Design the block that guides a latch slide and its locking tappet in a breaker's hand racking beam. Datum: beam's middle (x), front face (y, back), underside (z).

- It sits on the back of the face, y = 3, which has 9 mm holes at x = 250, z = 30 and 97.
- The slide's tail, y = 3.3 to 8.3, z = 41 to 86, runs through it along x. The slide's wider part comes as near as x = 274.
- The tappet, 12 mm across and 25 long, stands at x = 263.5, y = 10.5. A cam lifts its foot from z = 15 to 21; it must not rise beyond z = 22.
- The cams pass below, up to z = 21.
- A return spring's M5 anchor screw stands on the back at x = 257, z = 64, pulled with up to about 16 N.

The block goes in from behind, under an edge at z = 110. Hand forces push the tappet sideways with up to 80 N. Dusty, greased yearly. Yearly need: 1,000.

A length of 30 mm square S235 bar, 87 mm long, leaves little to remove, so I saw it and mill it, then zinc plate it. Forces are those of a hand.

An open channel across the front, 5.6 mm deep and 45.6 mm high, bridges the slide's tail with 0.3 mm of play. The tappet's 12.2 mm bore comes up from below and guides it over 18.7 mm before it meets the channel. The bore ends at z = 47, which stops the tappet 1 mm above its working lift.

Two blind M8 threads, 15 mm deep, take screws through the face. They sit left of centre, at x = 250, so that 3.4 mm of steel remains between the lower one and the bore. A blind M5 thread in the back takes the spring's anchor.

The ends follow the neighbours. The foot at z = 22 clears the cams by 1 mm, the top at z = 109 passes under the edge, and the right side stays 2 mm from the slide's wider part.

CAD program (CadQuery, mm):

```python
"""Right guide block."""

import cadquery as cq

SHEET = 3
PLATE = 5
CUT_PLAY = 0.3
CLOSE_PLAY = 0.2
SLIDE_Y = SHEET + CUT_PLAY
TAIL_ZS = (41, 86)
GUIDE_X, GUIDE_SCREW_ZS = 250, (30, 97)
GUIDE_XS, GUIDE_YS, GUIDE_ZS = (242, 272), (SHEET, 33), (22, 109)
TAP_DEPTH, TAP_DRILL_DEPTH = 15, 20  # blind threads
TAP_DRILL = {4: 3.3, 5: 4.2, 6: 5, 8: 6.8, 10: 8.5}
TAPPET_X = 263.5
TAPPET_Y = 10.5
TAPPET_D = 12
NOTCH_Z = 47
KNOB_Z = 86
TRIP_ARM = 22
TRIP_SPRING_Y = 43.5
TRIP_ANCHOR = cq.Vector(sum(GUIDE_XS) / 2, TRIP_SPRING_Y, KNOB_Z - TRIP_ARM)


def patch(us, vs):
    """A rectangle between two pairs of coordinates."""
    return (
        cq.Workplane("YZ", origin=(GUIDE_XS[0], 0, 0))
        .center(sum(us) / 2, sum(vs) / 2)
        .rect(us[1] - us[0], vs[1] - vs[0])
    )


def blind_thread(body, d, *mouths, depths=(TAP_DEPTH, TAP_DRILL_DEPTH)):
    for mouth in mouths:
        body = body.copyWorkplane(cq.Workplane(mouth)).cboreHole(TAP_DRILL[d], d, depths[0], depths[1])
    return body


def guide_block():
    """Bridges a slide's tail and guides the tappet under it."""
    width = GUIDE_XS[1] - GUIDE_XS[0]
    tail = patch((0, SLIDE_Y + PLATE + CUT_PLAY), (TAIL_ZS[0] - CUT_PLAY, TAIL_ZS[1] + CUT_PLAY))
    block = patch(GUIDE_YS, GUIDE_ZS).extrude(width).cut(tail.extrude(width))
    block = blind_thread(block, 8, *[forward(GUIDE_X, SHEET, z) for z in GUIDE_SCREW_ZS])
    tappet = cq.Workplane("XY", origin=(TAPPET_X, TAPPET_Y, 0)).circle((TAPPET_D + CLOSE_PLAY) / 2).extrude(NOTCH_Z)
    return block.cut(tappet)


def forward(x, y, z):
    """A workplane whose z points at the operator, its y up."""
    return cq.Plane((x, y, z), (1, 0, 0), (0, -1, 0))


def rearward(x, y, z):
    return cq.Plane((x, y, z), (1, 0, 0), (0, 1, 0))


body = guide_block()
result = blind_thread(body, 5, rearward(TRIP_ANCHOR.x, GUIDE_YS[1], TRIP_ANCHOR.z))
```
